A small thruster keeps its oil slightly above sea pressure with a spring and a rolling diaphragm. Between the two goes a piston, and that is the part to design.

The datum is the diaphragm's flange. From there a smooth aluminium bore of 44 mm runs 25 mm deep to a ledge. Inside the ledge is a pocket for the spring, 5 mm deeper. The spring is 20 mm outside and pushes with up to about 45 N.

The diaphragm is made for a 37 mm piston. At mid-stroke the piston's crown lies 3 mm below the flange, and it moves 7 mm either way. It must stop on the ledge. The diaphragm's fold hangs 10 mm below the flange at mid-stroke and moves half as far as the piston; nothing may touch it.

Seawater fills the spring's side and oil the other. Nobody can grease it. Eight a year.

The forces are tiny, so the piston has to slide without grease and not corrode against aluminium. Acetal does both, and the shape is turned from rod.

It is a cup, 15 mm high, placed over the spring. The crown is 3 mm thick, and its edge is rounded by 2 mm so that it doesn't cut the rubber. The skirt is 37 mm across, as the diaphragm asks. A 21 mm bore guides the spring with a little play.

The height follows from the stop. At mid-stroke the cup's lower end lies 18 mm below the flange, and the ledge is at 25, so it lands after exactly 7 mm.

A rim at the lower end, 43.4 mm across, centres the piston in the bore with 0.3 mm of play all round. It is only 3 mm high, which is too short to keep the piston straight: its diagonal is 43.5 mm, less than the bore. That is left to the diaphragm, which the oil presses evenly round the skirt. When the piston is fully up, the rim's top is 8 mm below the flange and the fold 6.5, so they stay 1.5 mm apart as long as the piston is straight. A tilt of about 4° would use that up, so the first piston is to be worked through its whole stroke on the bench, and the rubber then looked over for rub marks.

The model, in OpenSCAD:

```openscad
// Hover piston. Its crown is z = 0, which lies 3 mm below the diaphragm's flange at mid-stroke; the cup opens downward.

$fn = 96;

LEAD_IN = 0.5;
bladder_r = 22;
fold = 3.5;
crown = [3, 3];  // depth below the flange, thickness
stroke = 7;
chamber = 30;
spring_d = 20;
SPRING_SEAT = 5;
PISTON_RIM = 3;
crown_fillet = 2;

r = bladder_r - fold;
rim = bladder_r - 0.3;
bore = spring_d / 2 + 0.5;
end = crown[0] + stroke + SPRING_SEAT - chamber;

module piston() {
    rotate_extrude()
        polygon([
            [0, -crown[1]],
            [bore, -crown[1]],
            [bore, end + LEAD_IN],
            [bore + LEAD_IN, end],
            [rim, end],
            [rim, end + PISTON_RIM],
            [r, end + PISTON_RIM],
            for (i = [0 : 24])
                let (a = i * 90 / 24)
                [r - crown_fillet + crown_fillet * cos(a), -crown_fillet + crown_fillet * sin(a)],
            [0, 0]
        ]);
}

piston();
```
